The front battery of a drone drops out downward, and this cover closes the opening beneath it and carries its weight; crews take it off by hand at every battery change, and three are needed a year. The opening is 141.2 x 72 mm with 2.5 mm corners, in a floor plate 3 mm thick, and the battery, 140 x 70 mm and 0.95 kg, sits level with the plate's upper face. Two 25 mm straps cross underneath at the plate's lower face, centred 29.2 and 111.2 mm from the opening's inner end, and must hold the battery through a 5 g landing, about 47 N.

The cover has to lie flush above for the battery and below for the straps, so it takes the floor's own thickness, 3 mm. I rout it from phenolic laminate. It measures 140.2 x 71 mm with 2 mm corners, which leaves 0.5 mm all round, enough to fit it by hand from below.

The straps do the holding, so the cover needs no hinge or latch of its own. Between them I cut a window 32 x 44 mm, which opens the battery to the air and saves about 6 g. Its edges stay 12.5 mm from the straps, which therefore bear on full width.

At the window 27 mm of width is left, with a modulus of 27 x 3² / 6 = 40 mm³. The 47 N spread along the cover gives about 140 N mm there, or 3.5 MPa.

The part in FreeCAD (millimetres):

```python
"""Hatch. Lies in the lower plate's opening, where two straps draw it up against the pack.

x runs outward from the drone's centre, so the opening's inner end is at x = 92.8; z = 0 is the lower face.
"""

import FreeCAD as App
import Part
from FreeCAD import Vector

PLATE_T, THIN_T = 3, 2
CORNER_R = 6
FLOOR_WINDOW_W = 44
HATCH_PLAY = 0.5
HATCH_STRAP_XS = (122, 204)
PACK, PACK_X, PACK_PLAY = (140, 70, 50), 93, 1
WALL_Y = PACK[1] / 2 + PACK_PLAY + THIN_T / 2
END_WALL_X = PACK_X - THIN_T / 2 - 0.2
STRAP_W = 25


def rounded_plate(start, end, width, radius):
    box = Part.makeBox(end - start, width, PLATE_T, Vector(start, -width / 2, 0))
    corners = [e for e in box.Edges if e.BoundBox.ZLength > PLATE_T / 2]
    return box.makeFillet(radius, corners)


def span_window(start, end, width):
    return rounded_plate(start, end, width, CORNER_R)


def hatch_outline(play):
    """The front slot's open floor, less so much play all round."""
    start, end = END_WALL_X + THIN_T / 2, PACK_X + PACK[0] + PACK_PLAY
    return rounded_plate(start + play, end - play, 2 * WALL_Y - THIN_T - 2 * play, 2.5 - play)


hatch = hatch_outline(HATCH_PLAY).cut(
    span_window(HATCH_STRAP_XS[0] + STRAP_W, HATCH_STRAP_XS[1] - STRAP_W, FLOOR_WINDOW_W)
)

result = hatch
Part.show(result)
```
